In a bag, a bottle's hinged cover must stay shut under a 50 N upward pull, and this hand-operated part holds it down. It turns on the two ends of a 2.5 mm pin, 24 mm long, that stick out of a housing 18.4 mm wide. From the pin's axis, the nose of the closed cover is as wide as the housing, its flat top lies 13.15 mm up with 4.5 mm corner radii, and its rounded front edge is 3.45 mm forward; the cover can be pressed down by about 0.5 mm. A stop stands on the nose from 2.5 mm behind the pin. Unlocked, the part must hang clear below the pin, where the bottle's shoulder stops it. The maker needs 200,000 a year.

The pull should go straight from the cover to the pin, so the part is a loop round the nose. It is acetal, which is springy and slides well on the pin, and it is injection moulded with side pins for the 2.7 mm eyes.

The loop is 24 mm wide and 5 mm thick, with a 19.1 mm opening that clears the housing. Its bar lies 13.3 mm from the pin, 0.15 mm above the nose. The nose's rounded edge is 13.5 mm from the pin, so the loop presses the cover down slightly and clicks over it. A ramp at the back of the bar helps it ride up. The flat part of the bar lies over the pin, so a pull doesn't swing the loop off.

Each arm carries 25 N. Beside the eye that is 25 / ((5 − 2.7) × 2.45) = 4.4 MPa. A tab reaches 19.7 mm from the pin for the finger, and stiffens the bar.

The model, in CadQuery:

```python
"""Safety latch."""

import cadquery as cq

PLAY = 0.2
PIVOT_D = 2.5
HOUSING_CORNER = 4.5
LATCH_W, LATCH_GAP, LATCH_T, LATCH_REACH, LATCH_BAR = 24, 19.1, 5, 13.3, 2.4
TAB_Z = 19.7
TAB_W = 7.4
TAB_ROOT_W = 16.4
LATCH_RAMP = 0.7


def front(y):
    """The plane at y that faces the user: x to the right, z up."""
    return cq.Workplane("XZ", origin=(0, y, 0))


def u_form(y, width, closed_z, open_z, corner):
    """A U seen from the front, round at closed_z and square at open_z."""
    return (
        front(y)
        .moveTo(-width / 2, open_z)
        .lineTo(-width / 2, closed_z - corner)
        .tangentArcPoint((corner, corner))
        .lineTo(width / 2 - corner, closed_z)
        .tangentArcPoint((corner, -corner))
        .lineTo(width / 2, open_z)
        .close()
    )


bar_z, eye_r, corner = LATCH_REACH + LATCH_BAR, LATCH_T / 2, HOUSING_CORNER + LATCH_BAR

# The front half carries the finger tab.
tab = (
    front(0)
    .polyline([(-TAB_ROOT_W / 2, bar_z - 1.2), (TAB_ROOT_W / 2, bar_z - 1.2), (TAB_W / 2, TAB_Z), (-TAB_W / 2, TAB_Z)])
    .close()
    .extrude(eye_r)
)
latch = u_form(0, LATCH_W, bar_z, -LATCH_T, corner).extrude(eye_r).union(tab)
latch = latch.edges("|Y").edges(">Z").fillet(2.5)
latch = latch.edges("|Y").filter(lambda e: bar_z - 2 < e.Center().z < bar_z).fillet(4)
latch = latch.faces("<Y").edges("not <Z").fillet(0.6)
latch = latch.union(u_form(0, LATCH_W, bar_z, -LATCH_T, corner).extrude(-eye_r))


# The opening, with a ramp that rides up onto the cover's nose
def opening(y, z):
    return u_form(y, LATCH_GAP, z, -LATCH_T, HOUSING_CORNER)


ramp = cq.Solid.makeLoft(
    [opening(0.3, LATCH_REACH).val(), opening(eye_r, LATCH_REACH + LATCH_RAMP).val()], True
)
latch = latch.cut(opening(0, LATCH_REACH).extrude(eye_r, both=True)).cut(cq.Workplane(obj=ramp))

# Round eyes
eyes = (
    cq.Workplane("YZ")
    .moveTo(0, TAB_Z)
    .slot2D(2 * TAB_Z + LATCH_T, LATCH_T, 90)
    .moveTo(0, 0)
    .circle((PIVOT_D + PLAY) / 2)
    .extrude(LATCH_W, both=True)
)

result = latch.intersect(eyes)
```
